The gear drive of a rail turntable sits on a plate that slides on a shelf, so that the gap between the teeth can be set. Design the piece at the shelf's end that holds the pushing screw, an M12 × 70 with a lock nut. There are two per machine, 80 a year.

Heights are from the shelf's underside, and sideways sizes from the screw's axis. The shelf's end face is 22 mm high and reaches 50 mm to one side and 40 mm to the other. It has two M8 threads, 16 mm deep, 24 mm to each side and 11 mm up. The sliding plate's edge is 29 mm in from the end face, and the screw meets it 29.5 mm up.

A steel flag sweeps past overhead at 64 mm. The teeth can push back with 2.4 kN per screw. For repairs the whole drive must slide out over this end of the shelf.

Because the drive has to leave over this end, the lug must come off. It is bolted to the two M8 threads through 9 mm holes, not welded.

It is a plate 70 × 48 × 15 mm of S235, laser-cut, drilled and tapped. The M12 thread goes straight through at 29.5 mm, so the screw pushes on the middle of the plate's edge. Its 15 mm of thread is more than one diameter.

The push acts 18.5 mm above the bolts, and the plate is weakest across their holes, where 52 mm is left: 2,400 × 18.5 / (52 × 15² / 6) = 23 MPa.

A width of 70 mm stays within the end face on both sides. The top, at 48 mm, passes 16 mm under the flag. Its two upper corners are rounded to 10 mm.

CAD program (CadQuery, mm):

```python
"""Jack lug. Bolted to the end of the shelf; with both lugs off, the drive slides out from under the deck.

Drawn lying flat: x runs sideways from the screw's axis, y up from the shelf's underside, and z outward from the shelf's end face.
"""

import cadquery as cq

DECK_T = 8
DECK_Z = 650  # top of the deck over the pit floor
UNDER_Z = DECK_Z - DECK_T
CHANNEL_H = 180
FRAME_Z = UNDER_Z - CHANNEL_H
RING_H = 80
DECK_FLANGE_T = 32
TOP_FLANGE_T = 29
RING_TOP = FRAME_Z - DECK_FLANGE_T
RING_Z = RING_TOP - RING_H
DRUM_TOP = RING_Z - TOP_FLANGE_T
SHELF_PLATE = 25
SHELF_T = 22
SHELF_Z = DRUM_TOP - SHELF_PLATE + SHELF_T
PLATE_T = 15
PLATE_CORNER = 10
LUG_W = 70
LUG_H = 48
LUG_BOLTS = [(side * 24, SHELF_T / 2) for side in (-1, 1)]
LUG_HOLE = 9
JACK_Z = SHELF_Z + PLATE_T / 2
JACK_IN_LUG = JACK_Z - SHELF_Z + SHELF_T

lug = (
    cq.Workplane("XY")
    .box(LUG_W, LUG_H, PLATE_T, centered=(True, False, False))
    .edges("|Z and >Y")
    .fillet(PLATE_CORNER)
    .faces(">Z")
    .workplane(origin=(0, 0, 0))
    .pushPoints([(0, JACK_IN_LUG)])
    .hole(12)  # M12
    .pushPoints(LUG_BOLTS)
    .hole(LUG_HOLE)
)

result = lug
```
